Design the propeller for a small reversible thruster. It fits over the motor's drum-shaped rotor and turns with it. The datum is the drum's rear face.

- Drum: 34.6 mm across, reaching 18.9 mm forwards. Its rear face has two M3 threads, 4.5 mm deep, on radius 8.5 mm. Two 3 mm water outlets on radius 11 mm lie at right angles to them. A shaft head, 6 mm across, stands 1.5 mm proud in the middle.
- Fixed fairings, 40 mm across: one ends 19.5 mm ahead of the datum, the other starts 3 mm behind it. The rear one is hollow and open in front, 36 mm across at its mouth, and stays in the duct when the motor is drawn out forwards.
- Duct: bore 78.4 mm at its narrowest, 3.5 mm ahead of the datum.
- Duty: 23.2 N ahead and 17.9 N astern at standstill, up to 4,200 rev/min and 0.235 N m.
- Salt water with some debris. Users replace broken ones with hand tools.
- 5,000 a year, spares apart.

The propeller must push both ways, fit over the motor and be cheap to replace. One polycarbonate injection moulding does this.

It is 76 mm across, 1.2 mm clear of the duct. The two blades have a pitch of 62 mm, or 4.3 m/s at 4,200 rev/min, and their sections are alike fore and aft for running astern. They taper from about 2.6 mm thick at the hub to about 1.4 mm at the tip. With half the thrust and half the torque on each blade, 12 mm out from the hub, the root sees about 11 MPa; polycarbonate yields at about 60 MPa. Polycarbonate starts to crack at sharp inside corners, so both faces of a blade meet the hub in fillets of about 1 mm radius. These stop within 2 mm of the blade's edges. The corners stay sharp there, but the blade is at most 1 mm thick and sees only about 4 MPa. The fillets as drawn don't run out flush: they meet blade and hub in blunt corners of about 20 degrees. Polish 0.02 mm off the mould's edges there, which rounds these corners to about 1 mm too.

The hub is a cup, 40 mm across to match the fairings, with gaps of 0.6 mm in front and 1 mm behind. Slots inside it save plastic and leave twelve ribs that guide the drum in. The last 3 mm of the bore centres it, with 0.1 mm of play.

A 2 mm web seats on the drum. It has holes for two M3 screws, the shaft head and the two water outlets.

The model, in CadQuery:

```python
"""Propeller. The axis runs along Y, and forwards is -Y. A station is a place along Y; the datum, the drum's rear face, is at 25.5."""

import math
import cadquery as cq

DRAFT = 0.7
WALL = 2
PLAY = 0.1  # on each side of a moulded fit
BODY_R = 20  # the hub and the fixed fairings
M3_CLEAR = 3.4
PROP_D, BLADES, PITCH, RAKE = 76, 2, 62, 0.1
HUB_Y, HUB_END_Y, HUB_BAND_Y, HUB_DRAFT = 6.6, 27.5, 9.3, 1.1
BLADE_START = 9  # the angle at which the blade's helix leaves the hub's front band
BLADE_ROWS = [(19, 11, 80, 3.6), (24, 23, 74, 2.7), (29, 33.5, 71.5, 2.3), (34, 42, 70.5, 1.8), (39.5, 50, 70, 1.4)]  # radius at the edges, leading angle, trailing angle, thickness along the axis
BLADE_LAND = 0.5
ROOT_ROWS = [(BODY_R, 14, 79.3, 2.85), (21.7, 18.5, 75.5, 2.7)]  # the blade at the foot and at the top of its root fillets, in the order of its rows
ROOT_R, ROOT_FOOT = 1.2, 1.6  # along the axis; across the slanting blade the radius is about 1
ROOT_BITE, ROOT_SINK, ROOT_END = 0.15, 2.2, 3  # the fillets' sides bite into blade and hub, and their ends sink into the hub over this angle
RETURN_START, RETURN_END = 85, 101  # the step on the hub runs forward again between these angles
HUB_SLOTS, HUB_SLOT_W, HUB_SLOT_R, HUB_PILOT = 12, 6.5, 18.2, 3
PROP_SCREW_R, FLOOD_R, FLOOD_D = 8.5, 11, 3  # water runs from the gap ahead of the hub, over the stator and through two holes
ROTOR_D = 34
ROTOR_SKIN = 0.3
ROTOR_END_Y = HUB_END_Y - WALL
EDGE = 0.3  # lead-in chamfers
SHAFT_HEAD_D = 6
AXIS = (0, 0, 0), (0, 1, 0)


def outline(corners):
    """A polygon from (x, y) or (x, y, corner radius)."""
    wire = cq.Wire.makePolygon([cq.Vector(c[0], c[1], 0) for c in corners], close=True)
    for x, y, *radius in corners:
        if radius:
            corner = min(wire.Vertices(), key=lambda v: math.hypot(v.X - x, v.Y - y))
            wire = wire.fillet2D(radius[0], [corner])
    return wire


def turned(corners):
    """An outline revolved about the axis."""
    return cq.Workplane("XY").add(outline(corners)).toPending().revolve(360, *AXIS)


def helicoid(r, angle):
    """The station of a blade's mean surface."""
    return HUB_BAND_Y + PITCH * (angle - BLADE_START) / 360 + RAKE * (r - BODY_R)


def blade_section(r, lead, trail, thick):
    """A blade's section on the chord between its edges at one radius. It is alike both ways, since the thruster reverses."""
    middle, half = (lead + trail) / 2, math.radians(trail - lead) / 2
    reach, span = r * math.cos(half), r * math.sin(half)
    front, back = [], []
    for k in range(9):
        s = -math.cos(math.pi * k / 8)
        y = helicoid(math.hypot(reach, s * span), middle + math.degrees(math.atan2(s * span, reach)))
        t = BLADE_LAND + (thick - BLADE_LAND) * (1 - s * s)
        front.append((y - t / 2, s * span))
        back.append((y + t / 2, s * span))
    section = (
        cq.Workplane("YZ", origin=(reach, 0, 0))
        .spline(front)
        .lineTo(*back[-1])
        .spline(back[-2::-1], includeCurrent=True)
        .close()
    )
    return section.val().rotate(*AXIS, -middle)


def blade_root():
    """The sections, through the axis, of a core in a blade's root that carries a fillet on each face. Its ends sink into the hub before the blade's edges."""
    top, first, last, _ = ROOT_ROWS[1]
    sections = []
    for angle, sink in [(first - ROOT_END, ROOT_SINK), *[(first + (last - first) * k / 10, 0) for k in range(11)], (last + ROOT_END, ROOT_SINK)]:
        sizes = []
        for r, lead, trail, thick in ROOT_ROWS:
            s = (2 * angle - lead - trail) / (trail - lead)
            sizes.append((helicoid(r, angle), (BLADE_LAND + (thick - BLADE_LAND) * max(0, 1 - s * s)) / 2))
        (y, half), (top_y, top_half) = sizes
        lean = (y - HUB_Y) * math.tan(math.radians(HUB_DRAFT))
        ahead, behind, inner = BODY_R + 0.1 + lean, BODY_R - lean, BODY_R - 1.5
        corners = [
            (inner, y - half - ROOT_FOOT), (ahead - ROOT_BITE, y - half - ROOT_FOOT), (ahead, y - half, ROOT_R), (top, top_y - top_half + ROOT_BITE),
            (top, top_y + top_half - ROOT_BITE), (behind, y + half, ROOT_R), (behind - ROOT_BITE, y + half + ROOT_FOOT), (inner, y + half + ROOT_FOOT)]
        sections.append(outline([(r - sink, *rest) for r, *rest in corners]).rotate(*AXIS, -angle))
    return sections


def ahead_of_blades(inner, outer, front):
    """All that lies ahead of the blades' mean surfaces and of the step that joins their roots, in one sector for each blade."""
    sections = []
    angles = [BLADE_START + 1 + (RETURN_START - BLADE_START - 1) * k / 10 for k in range(11)]
    for angle, ends in [(0, (HUB_BAND_Y - 0.5,) * 2), *[(a, (helicoid(inner, a), helicoid(outer, a))) for a in angles], (RETURN_END, (HUB_BAND_Y - 0.5,) * 2)]:
        section = outline([(inner, front), (outer, front), (outer, ends[1]), (inner, ends[0])])
        sections.append(section.rotate(*AXIS, -angle))
    sector = cq.Workplane(obj=cq.Solid.makeLoft(sections, True))
    ahead = turned([(0, front), (outer, front), (outer, HUB_BAND_Y), (0, HUB_BAND_Y)])
    for turn in range(0, 360, 360 // BLADES):
        ahead = ahead.union(sector.rotate(*AXIS, turn))
    return ahead


def make_propeller():
    hub_l, bore_r, pilot_y = HUB_END_Y - HUB_Y, ROTOR_D / 2 + ROTOR_SKIN + PLAY, ROTOR_END_Y - HUB_PILOT
    hub_lean = hub_l * math.tan(math.radians(HUB_DRAFT))
    blade = (
        cq.Workplane(obj=cq.Solid.makeLoft([blade_section(*row) for row in BLADE_ROWS]))
        .union(cq.Workplane(obj=cq.Solid.makeLoft(blade_root(), True)))
        .intersect(cq.Workplane("XZ", origin=(0, HUB_END_Y, 0)).circle(PROP_D / 2).extrude(hub_l))
    )
    # Ahead of the blade roots the hub is drafted the other way, which leaves a fine step
    sleeve = turned(
        [(0, HUB_Y), (BODY_R + 0.1, HUB_Y, 0.4), (BODY_R + 0.1 + hub_lean, HUB_END_Y), (0, HUB_END_Y)]
    ).intersect(ahead_of_blades(BODY_R - 1.5, BODY_R + 5, 0))
    propeller = turned(
        [(0, HUB_Y + 1), (BODY_R, HUB_Y + 1), (BODY_R - hub_lean, HUB_END_Y, 0.4), (0, HUB_END_Y)]
    ).union(sleeve)
    for turn in range(0, 360, 360 // BLADES):
        propeller = propeller.union(blade.rotate(*AXIS, turn))
    bore = turned([(0, HUB_Y), (bore_r + 0.2 + EDGE, HUB_Y), (bore_r + 0.2, HUB_Y + EDGE), (bore_r, pilot_y), (bore_r, ROTOR_END_Y), (0, ROTOR_END_Y)])
    # Slots leave ribs that guide the rotor
    ribs = (
        cq.Workplane("ZX", origin=(0, HUB_Y, 0))
        .polarArray(bore_r, 0, 360, HUB_SLOTS)
        .rect(4, 2 * math.pi * bore_r / HUB_SLOTS - HUB_SLOT_W - 0.8)
        .extrude(pilot_y - HUB_Y, taper=-DRAFT)
    )
    slots = turned(
        [(bore_r - 1, HUB_Y), (HUB_SLOT_R + 0.2, HUB_Y), (HUB_SLOT_R - 0.1, pilot_y), (bore_r - 1, pilot_y)]
    ).cut(ribs)
    holes = (
        cq.Workplane("XZ", origin=(0, ROTOR_END_Y, 0))
        .circle(SHAFT_HEAD_D / 2 + EDGE)
        .pushPoints([(PROP_SCREW_R, 0), (-PROP_SCREW_R, 0)])
        .circle(M3_CLEAR / 2)
        .pushPoints([(0, FLOOD_R), (0, -FLOOD_R)])
        .circle(FLOOD_D / 2)
        .extrude(-WALL)
    )
    return propeller.cut(bore).cut(slots).cut(holes)


result = make_propeller()
```
